The wearer's wrist passes between two hard plastic rails at the rear of a toy hand. Each rail needs a soft patch where the wrist touches it.

- The rails' inner faces are flat and 86 mm apart. At least 80 mm must stay free between the patches.
- The wrist touches the rearmost 17 mm of each rail, over the lowest 13 mm of its height.
- A bridge over the wrist joins the rails. Its rear and front walls stand on the rails' inner faces at the two ends of those 17 mm, from 9 mm above the rail's lower edge upward, with 13.1 mm free between them. The room between them ends 19.8 mm above that edge.
- The builder fits the patch by hand, without liquid glue.
- It rubs against skin and sleeves, and may get wet.
- Load: light pressure from the wrist.
- Quantity: 200,000 a year.

Soft contact on a flat face needs only a flat piece of foam. Self-adhesive sheet, cut on a steel-rule die, gives the cushion and its fixing together, and one stroke can cut many pieces.

The pad is 12 mm square, so it fits whichever way the builder turns it. A pad 14 mm long and 12 mm high doesn't fit: at least its top 3 mm would lie between the bridge's walls, and it is 0.9 mm too long for the 13.1 mm there. At 12 mm, centred between the walls, the pad leaves the builder about 0.5 mm at each end to place it. With its foot at the rail's lower edge, it covers 12 × 12 mm of the 17 × 13 mm contact patch, or about 65%. At 2 mm thick, a pair takes 4 mm from the 86 mm between the rails. That leaves 82 mm, against the 80 mm required.

The corners have a radius of 0.8 mm, since a square corner is where rubbing would start to peel the pad.

The model, in CadQuery:

```python
"""Rail pad."""

import cadquery as cq

FOAM = 2
FOAM_CORNER = 0.8
RAIL_PAD = (12, 12)  # square, so that it fits between the bridge's walls either way


def foam_pad(length, width):
    return (
        cq.Workplane("XY")
        .rect(length, width)
        .extrude(FOAM)
        .edges("|Z")
        .fillet(FOAM_CORNER)
    )


result = foam_pad(*RAIL_PAD)
```
